- First gear of a micro servo, fixed on its motor's shaft.
- z = 0 is the lower face of the wheel that it drives; mm.
- Shaft: 0.8 across, plain steel, ending at z 1.2 with a chamfer of 0.15. The motor's front boss ends at z -0.35.
- Driven wheel: 65 teeth, module 0.15, 20 degrees, profile shift -0.4, face z 0 to 0.7, on an axis 5.75 away. The reduction is 5.9 to 1.
- Duty: 28,800 rpm unloaded and 1.5 N mm stalled at 6 V, 35,500 rpm and 1.85 N mm at the highest supply of 7.4 V, with frequent reversals. It must never slip on the shaft.
- Greased, indoors.
- 200,000 a year.

A reduction of 5.9 from 65 teeth means 11 teeth here. So few would be undercut, so I shift the profile outward by 0.5 module, which also suits the 5.75 mm centres. The gear is 2.07 mm over its tips.

Teeth of module 0.15 are finer than usual hobs cut, so it is a metal injection moulding with a sized bore. A plain shaft leaves a press fit to carry all the torque. The bore is 0.785 mm, 0.015 mm tight, and held to +0.007/0. The gear is 1.4 mm long, twice the wheel's face, for grip. The chamfer on the shaft's end leaves 1.25 mm of that in contact: at only 20 MPa and a friction of 0.1 it holds 0.1 x 20 x π x 0.8² x 1.25 / 2 = 2.5 N mm, over the 1.85 N mm of a stall at 7.4 V.

From bore to tooth root there is 0.3 mm of steel. I leave it soft, because a hardened ring that thin could crack when pressed on.

The part in FreeCAD (millimetres):

```python
"""Motor pinion. Here z = 0 is its own lower face, which sits at z -0.2 in the brief."""

import math
import FreeCAD as App
import Part
from FreeCAD import Vector

PRESSURE_ANGLE, ROOT_FILLET = 20, 0.3
MOTOR_PINION = (0.15, 11, 0.5, 0.9, 1.35)  # module, count, shift, addendum, dedendum
PINION_H = 1.4
PINION_PRESS = 0.015
MOTOR_SHAFT_D = 0.8
PINION_BORE = MOTOR_SHAFT_D - PINION_PRESS


def polar(r, degrees):
    return Vector(r * math.cos(math.radians(degrees)), r * math.sin(math.radians(degrees)), 0)


def gear_outline(teeth, first_tooth):
    """Involute teeth with rounded roots, the middle of one at the angle first_tooth."""
    module, count, shift, addendum, dedendum = teeth
    alpha, step = math.radians(PRESSURE_ANGLE), 360 / count
    pitch = module * count / 2
    base, root = pitch * math.cos(alpha), pitch + module * (shift - dedendum)
    tip = pitch + module * (shift + addendum)
    thickness = module * (math.pi / 2 + 2 * shift * math.tan(alpha))
    fillet = ROOT_FILLET * module

    def half_gap(r):
        roll = math.acos(base / max(r, base))
        return step / 2 - math.degrees(thickness / (2 * pitch) + math.tan(alpha) - alpha - math.tan(roll) + roll)

    radii = [root + (tip - root) * k / 6 for k in range(7)]

    def rounded_flank(side):
        """The point where the fillet meets the root circle, the fillet and the rest of the flank."""
        curve = Part.BSplineCurve()
        curve.interpolate([polar(r, side * half_gap(r)) for r in radii])
        edge = curve.toShape()

        def fillet_centre(u):
            along = edge.tangentAt(u)
            return edge.valueAt(u) + Vector(along.y, -along.x, 0) * (side * fillet)

        # the fillet's centre lies one fillet radius outside the root circle
        low, high = edge.FirstParameter, edge.LastParameter
        for _ in range(60):
            u = (low + high) / 2
            if fillet_centre(u).Length < root + fillet:
                low = u
            else:
                high = u
        centre = fillet_centre(u)
        on_root = centre * (root / centre.Length)
        on_flank = edge.valueAt(u)
        towards_corner = (on_root + on_flank) * 0.5 - centre
        middle = centre + towards_corner * (fillet / towards_corner.Length)
        return on_root, Part.Arc(on_root, middle, on_flank).toShape(), curve.toShape(u, edge.LastParameter)

    start, lower_fillet, lower_flank = rounded_flank(-1)
    end, upper_fillet, upper_flank = rounded_flank(1)
    tooth = [
        lower_flank,
        lower_fillet,
        Part.Arc(start, Vector(root, 0, 0), end).toShape(),
        upper_fillet,
        upper_flank,
        Part.Arc(polar(tip, half_gap(tip)), polar(tip, step / 2), polar(tip, step - half_gap(tip))).toShape(),
    ]
    edges = [
        edge.rotated(Vector(0, 0, 0), Vector(0, 0, 1), first_tooth + (k + 0.5) * step)
        for k in range(count)
        for edge in tooth
    ]
    return Part.Face(Part.Wire(edges))


pinion = gear_outline(MOTOR_PINION, 180).extrude(Vector(0, 0, PINION_H))
pinion = pinion.cut(Part.makeCylinder(PINION_BORE / 2, PINION_H))

result = pinion
Part.show(result)
```
